A drone is held on its docking blade by a small bolt that a servo turns. Datum: the bolt's servo end, on its axis.

The blade is 4 mm of steel and crosses from 7.5 to 11.5 mm along the axis. Its edge passes 0.4 mm beside the axis and has a round notch of 10.5 mm, concentric with the bolt. In one position the blade must slide past freely; after 120 degrees it must be locked. The bolt turns in a plastic bore of 10.4 mm that ends at 16.3 mm.

The servo gives 0.18 N m through a horn 9.4 x 4.4 mm and 2 mm thick, which lies within the first 2 mm. If the lift that pulls the blade jams, it pulls with up to 85 N across the bolt. Sixty a year, outdoors.

The blade's edge runs almost through the axis, so half a round bar does both jobs. With its flat beside the blade there is 0.4 mm of clearance. Turned by 120 degrees, two thirds of the round half stand in the notch.

I make it a 10 mm pin, 16 long, and cut half the section away from 6.7 to 12.3 mm, 0.8 mm more than the blade on each side. The full rounds at both ends run in the bore, so the load is held on both sides of the blade. At 85 N over a 5.6 mm gap the half-round sees at most 85 x 5.6 / 4 / 24 mm³ = 5 MPa. PA12 stands that well, so a sintered part will do and no metal is needed.

A slot 4.7 wide and 2 deep across the servo end takes the horn and leaves 2.6 mm of material on each side. The far end has a 0.5 mm chamfer to find the bore.

The model, in build123d:

```python
"""Latch bolt."""

from functools import cache
from build123d import *

BLADE_T = 4
LATCH_D = 10
LATCH_X = (-6.5, 9.5)
HORN, HORN_T = (9.4, 4.4, 2.1), 2


def pad(plane, size, height, at=((0, 0),), mode=Mode.ADD):
    """Extrudes circles (size is a diameter) or rounded rectangles (width, height, radius) from a plane."""
    with BuildSketch(plane, mode=Mode.PRIVATE) as outline:
        with Locations(*at):
            RectangleRounded(*size) if isinstance(size, tuple) else Circle(size / 2)
    extrude(outline.sketch, amount=height, dir=plane.z_dir, mode=mode)


def cut(plane, size, height, at=((0, 0),)):
    pad(plane, size, height, at, Mode.SUBTRACT)


def level(z):
    return Plane.XY.offset(z)


@cache
def make_latch_bolt():
    """Open, as when the drone has just landed: its flat lies beside the blade. Turned, its round half stands in the blade's notch."""
    length, notch = LATCH_X[1] - LATCH_X[0], LATCH_X[1] - BLADE_T / 2 - 0.8
    with BuildPart() as bolt:
        pad(Plane.XY, LATCH_D, length)
        chamfer(bolt.edges().sort_by(Axis.Z)[-1], 0.5)
        cut(level(notch), (LATCH_D, 2 * LATCH_D, 0.1), BLADE_T + 1.6, [(LATCH_D / 2, 0)])
        cut(Plane.XY, (2 * LATCH_D, HORN[1] + 0.3, 0.1), HORN_T)  # takes the servo's horn
    return bolt.part


result = make_latch_bolt()
```
